In this robot arm the elbow motor stays in the base, and a stepped pulley on the 4 mm shoulder shaft relays its motion. It must turn freely of both shaft and arm, on two bearings 4 x 9 x 4 mm. Measure along the shaft from the inner face of the arm's near cheek. The motor's HTD 3M belt, 6 mm wide, runs from 1.5 to 7.5 mm and comes from a 12-tooth pulley with its own flanges. A 9 mm belt of the same pitch runs from 8.5 to 17.5 mm, up to a 40-tooth wheel at the elbow. The whole reduction should be at least 7.5:1. Noses on the two cheeks end at 0.4 and 19.4 mm and meet the bearings' inner rings. The arm leaves a radius of 24 mm clear. The elbow needs up to 1.5 N m. Yearly need: ten.

The small wheel is limited by the bearing inside it. With 18 teeth, 2.4 mm of wall stays between the tooth roots and the bearing seat; 16 teeth would leave 1.5 mm. The large wheel then has 42 teeth, for 42/12 x 40/18 = 7.8:1, and its flange, 42.5 mm across, clears the arm.

At 1.5 N m the elbow belt pulls 79 N, which puts 0.68 N m through the pulley and 34 N on the motor belt. PETG carries that, printed with the large flange down and the teeth upright.

The large wheel's side face guides the elbow belt on one side and a coned flange on the other. The motor belt has one thin flange here, as its small pulley guides it too.

Both bearing seats are bored to 8.92 mm, 4 mm deep from each end, with 7.4 mm between them, clear of the shaft. The pulley is 18.8 mm long, so it has 0.1 mm of play at each nose.

The model, in FreeCAD:

```python
"""Double pulley. HTD 3M; runs free on the shoulder shaft. Its z runs along the shaft from the near cheek, whose inner face lies at z = -13."""

import math
import FreeCAD as App
import Part
from FreeCAD import Vector

PRESS = 0.08  # bearing seats are cut after printing, and are tighter by this
LEAD_IN = 0.4
B684 = (4, 5.6, 9, 4)
HTD3 = dict(pitch=3, land=0.38)
MOTOR_TEETH = (42, 12)
ELBOW_TEETH = (40, 18)
DOUBLE_PULLEY_Y = (-12.5, -11.7, -5.3, -4.7, 4.8, 6.3)
DOUBLE_PULLEY_SEATS = (DOUBLE_PULLEY_Y[0] + B684[3], DOUBLE_PULLEY_Y[-1] - B684[3])  # their floors


def disc(d, z0, z1, d1=None):
    if d1:
        return Part.makeCone(d / 2, d1 / 2, z1 - z0, Vector(0, 0, z0))
    return Part.makeCylinder(d / 2, z1 - z0, Vector(0, 0, z0))


def pitch_r(belt, teeth):
    return belt["pitch"] * teeth / (2 * math.pi)


def toothed(belt, teeth):
    """A timing pulley's section, one groove on the x axis."""
    r = pitch_r(belt, teeth) - belt["land"]
    groove_r = 1
    centre = r - 0.3
    rim = math.sqrt(r**2 - groove_r**2)
    step = 2 * math.pi / teeth

    def point(x, y, angle):
        return Vector(x * math.cos(angle) - y * math.sin(angle), x * math.sin(angle) + y * math.cos(angle), 0)

    edges = []
    for i in range(teeth):
        t = i * step
        p0 = point(rim, -groove_r, t)
        p1 = point(centre, -groove_r, t)
        p2 = point(centre, groove_r, t)
        p3 = point(rim, groove_r, t)
        edges += [
            Part.LineSegment(p0, p1).toShape(),
            Part.Arc(p1, point(centre - groove_r, 0, t), p2).toShape(),
            Part.LineSegment(p2, p3).toShape(),
            Part.Arc(p3, point(r, 0, t + step / 2), point(rim, -groove_r, t + step)).toShape(),
        ]
    return Part.Face(Part.Wire(edges))


a, b, _, d, e, f = DOUBLE_PULLEY_Y
large, small, bore = 2 * pitch_r(HTD3, MOTOR_TEETH[0]), 2 * pitch_r(HTD3, ELBOW_TEETH[1]), B684[2] - PRESS

pulley = disc(large + 2.4, a, b).multiFuse([
    toothed(HTD3, MOTOR_TEETH[0]).translated(Vector(0, 0, b)).extrude(Vector(0, 0, d - b)),
    toothed(HTD3, ELBOW_TEETH[1]).translated(Vector(0, 0, d)).extrude(Vector(0, 0, e - d)),
    disc(small - 0.8, e, f - 0.6, d1=small + 1.4),
    disc(small + 1.4, f - 0.6, f),
]).removeSplitter()

for tool in (
    disc(B684[2] - 1.6, a, f),
    disc(bore, a, DOUBLE_PULLEY_SEATS[0]),
    disc(bore, DOUBLE_PULLEY_SEATS[1], f),
    disc(B684[2] + 2 * LEAD_IN, a, a + LEAD_IN, d1=bore),
    disc(bore, f - LEAD_IN, f, d1=B684[2] + 2 * LEAD_IN),
):
    pulley = pulley.cut(tool)

result = pulley.removeSplitter()
Part.show(result)
```
